Hold down a 6 kg sealed lead battery in the equipment box of a wheeled machine. The box is bumped over sills and rides in a van, so reckon with 2 g in any direction, upward too.

The battery lies on the box's floor and measures 181 mm in x, 167 in y and 77 high. From its centre:

- The floor has two M5 clinch nuts, at y +103.5 and −103.5.
- The terminals are on the −y side at x ±70, and a fuse holder there reaches in to x = 28.
- The box's nearest wall is at y = +141.8.

A mechanic must be able to change the battery from above, with the lid off and one tool. The battery must not shift in x either, although there are no fixings on those sides. We need 40 a year.

Two floor nuts must hold the battery in all directions, so the holder is a cross: a hat strap over the battery in y, with a short tab down each x side. It is cut from one piece of 1.9 mm S235, bent on the press brake and zinc plated.

The strap is 30 mm wide. On the terminal side that leaves 13 mm to the fuse holder. Its inside height is the battery's 77 mm, so with the screws tight it rests on top but does not grip. Sides and tabs stand 2 mm off the case, for the battery's tolerance. The tabs reach 20 mm down, enough to catch the battery, but with bare steel it could first slide 2 mm either way, in x and in y, and in x the brief allows no shift. So four strips of 3 mm closed-cell EPDM sponge rubber, 30 × 18 mm, are glued in after plating: one inside each tab and, level with them, one inside each leg. Squeezed to 2 mm, they take up the play.

Soft sponge would give way under the 118 N of 2 g sideways. The strips are therefore of a firm grade, which presses with 0.2 MPa at that squeeze: 540 × 0.2 = 108 N each. At 2 g one strip gains about 59 N and the opposite one loses as much, so both still press and no gap opens. The battery gives 59 / 108 = 0.55 mm on the rubber and springs back. The tab then takes 108 + 59 = 167 N, 12 mm below the strap: 167 × 12 / 18 = 111 MPa, under half the steel's yield.

In y the legs are worse off, for their strips press 65 mm above the feet. Of the 59 × 65 = 3840 N mm on each leg, the strap's corner takes about 1180, and the squeeze adds some 550: 3210 / 18 = 178 MPa at the foot's bend, three quarters of yield. The legs lean about 0.8 mm, on top of what the rubber gives, and spring back too.

At 2 g upward each foot takes 59 N, 16 mm out from the strap's leg: 59 × 16 / 18 = 52 MPa. Two M5 screws from above release the whole holder. The strips rub on the case with some 4 × 108 × 0.5 = 216 N, so the mechanic presses the holder home by hand before the screws go in, and draws it off with fingers under the tabs and thumbs on the battery.

The model, in FreeCAD:

```python
"""Battery holder. A hat over the battery, with a tab down each of its other sides."""

import math

import FreeCAD as App
import Part
from FreeCAD import Vector

PX = Vector(1, 0, 0)
PY = Vector(0, 1, 0)
UP = Vector(0, 0, 1)
SIDES = (-1, 1)
THIN = 1.9
BEND_R = {THIN: 2}
CLEAR = {5: 5.5}
BATTERY = (181, 167, 77)


def outline(*corners):
    """A polygon through (x, y) or (x, y, radius)."""
    points = [Vector(c[0], c[1], 0) for c in corners]
    arcs = []
    for i, corner in enumerate(corners):
        point = points[i]
        if len(corner) == 2:
            arcs.append((point,))
            continue
        radius = corner[2]
        before = (points[i - 1] - point).normalize()
        after = (points[(i + 1) % len(points)] - point).normalize()
        angle = before.getAngle(after) / 2
        reach = radius / math.tan(angle)
        middle = point + (before + after).normalize() * (radius / math.sin(angle) - radius)
        arcs.append((point + before * reach, middle, point + after * reach))
    edges = []
    for i, arc in enumerate(arcs):
        edges.append(Part.LineSegment(arcs[i - 1][-1], arc[0]).toShape())
        if len(arc) == 3:
            edges.append(Part.Arc(*arc).toShape())
    return Part.Face(Part.Wire(edges))


def folded(middle, t):
    """The section of a bent sheet whose middle runs through these points."""
    points = [Vector(x, y, 0) for x, y in middle]
    ways = [(b - a).normalize() for a, b in zip(points, points[1:])]
    faces = []
    for side in SIDES:
        corners = []
        for point, before, after in zip(points, [ways[0], *ways], [*ways, ways[-1]]):
            corner = point + UP.cross(before + after) * (side * t / 2 / (1 + before.dot(after)))
            turn = before.cross(after).z * side
            corners.append((corner.x, corner.y) + ((BEND_R[t] + t * (turn < 0),) if abs(turn) > 1e-6 else ()))
        faces.append(corners)
    return outline(*faces[0], *faces[1][::-1])


def channel(width, depth, t):
    """A bent U, by its outside sizes, with its web on y = 0."""
    half = (width - t) / 2
    return folded([(-half, depth), (-half, t / 2), (half, t / 2), (half, depth)], t)


def holes(d, points):
    """Holes right through the feet, along z."""
    return [Part.makeCylinder(d / 2, 3 * THIN, Vector(x, y, -THIN)) for x, y in points]


STRAP_FEET = BATTERY[1] + 40

# The gaps of 2 at legs and tabs take strips of 3 mm firm sponge rubber, glued in after plating
half, top = BATTERY[1] / 2 + 2 + THIN / 2, BATTERY[2] + THIN / 2
strap = folded([(-STRAP_FEET / 2 - 10, THIN / 2), (-half, THIN / 2), (-half, top), (half, top), (half, THIN / 2), (STRAP_FEET / 2 + 10, THIN / 2)], THIN).extrude(UP * 30)
strap.Placement = App.Placement(Vector(-15, 0, 0), App.Rotation(PY, UP, PX))
tabs = channel(BATTERY[0] + 4 + 2 * THIN, 22, THIN).extrude(UP * 30)
tabs.Placement = App.Placement(Vector(0, -15, BATTERY[2] + THIN), App.Rotation(PX, -90))
holder = strap.fuse(tabs).removeSplitter()
holder = holder.cut(holes(CLEAR[5], [(0, side * STRAP_FEET / 2) for side in SIDES]))

result = holder
Part.show(result)
```
